Design the hub that hangs under a wafer robot's forearm, houses the elbow bearings and takes the drive from a toothed belt. We need 24 a year, for cleanroom air. Heights are from the forearm's underside, up positive.

- Forearm: recess 22 mm across and 6.5 deep, with a 14 mm hole in its floor; four M3 threads on a 29 mm circle.
- Bearings 8 × 16 × 5 at −15 to −10 and 1.5 to 6.5, inner rings 10.6 outside. A spacer ring, 14 inside and 15.9 outside, fills the bore between their outer rings, which are set with retaining compound. The forearm's recess must hold the upper one down.
- A fixed pin, 10 mm across, rises inside from −30 to −15.
- Belt pulley: bore 14.00, from −29 to −20.
- A fixed lid surrounds the hub from −18 to −12, with a slot 24 mm wide.
- The shoulder drive peaks at 3 N m. Through the 2:1 belt, 1.5 N m reaches this hub.

Bearing bore, pulley seat and forearm spigot must run true to each other, which suits turning. The material is 303 stainless.

The lower end is 14.03 mm and knurled for the pulley. At 1.5 N m the seat carries 1.5/0.007 = 214 N round its edge, and the knurl backs up the press fit.

The 16 mm bore takes both bearings. Its bottom lip is open to 11 mm, so it supports the lower outer ring and clears both the inner ring and the pin. The hub's top ends at 6 mm, 0.5 mm below the upper bearing's face. The floor of the forearm's recess therefore meets the bearing's outer ring, which is backed through the spacer and the lower outer ring by the lip. As drawn they only touch: 5 + 11.5 + 5 = 21.5 mm of rings stand in 15 + 6.5 = 21.5 mm. Each bearing may be up to 0.12 mm narrower, which can leave 0.24 mm under the floor. Only the retaining compound then holds the upper ring down, and the recess misses its need. So the spacer must be cut to fit each set: the measured depth from the flange's top to the lip, plus that of the recess, less the widths of both outer rings. That is 11.5 to 11.74 mm with the hub and recess at their drawn depths. Up to 0.01 mm more lets the forearm's screws clamp the rings. The hub stays as drawn.

A 21.96 mm spigot centres the forearm. The flange below it is 36 mm across and 4 mm thick, with four 3.4 mm holes. The body is 22 mm, which leaves 1 mm to the lid's slot on each side and 0.75 mm beside the 5.5 mm screw heads.

The part in OpenSCAD (millimetres):

```openscad
// Elbow hub.

$fn = 96;

CLEARANCE = 3.4;  // M3
PRESS = 0.03;
LINK_FLOOR = 8;
ELBOW_SEAT = 6.5;  // depth of the forearm's recess, whose floor rests on the upper elbow bearing
UPPER_ARM_Z = 192.5;
FOREARM_Z = 230.5;
PULLEY_H = 9;
SMALL_SEAT = 14;
eps = 0.01;

PULLEY_Z = LINK_FLOOR + 1;
ELBOW_BEARING_Z = [-15, ELBOW_SEAT - 5];
ELBOW_SCREW_LENGTH = 8;

// Clearance holes for the screws, from under the flange.
module elbow_screws() {
    for (k = [0 : 3])
        rotate([0, 0, 45 + 90 * k])
            translate([14.5, 0, -4 - eps])
                cylinder(d = CLEARANCE, h = ELBOW_SCREW_LENGTH + eps);
}

module elbow_hub() {  // the seat of its pulley is knurled
    foot = UPPER_ARM_Z - FOREARM_Z + PULLEY_Z;
    seat = ELBOW_BEARING_Z[0];
    r = (SMALL_SEAT + PRESS) / 2;

    difference() {
        rotate_extrude()
            polygon([
                [5.5, foot], [r, foot], [r, foot + PULLEY_H], [11, foot + PULLEY_H],
                [11, -4], [18, -4], [18, 0], [10.98, 0], [10.98, ELBOW_SEAT - 0.5],
                [8, ELBOW_SEAT - 0.5], [8, seat], [5.5, seat]
            ]);
        elbow_screws();
    }
}

elbow_hub();
```
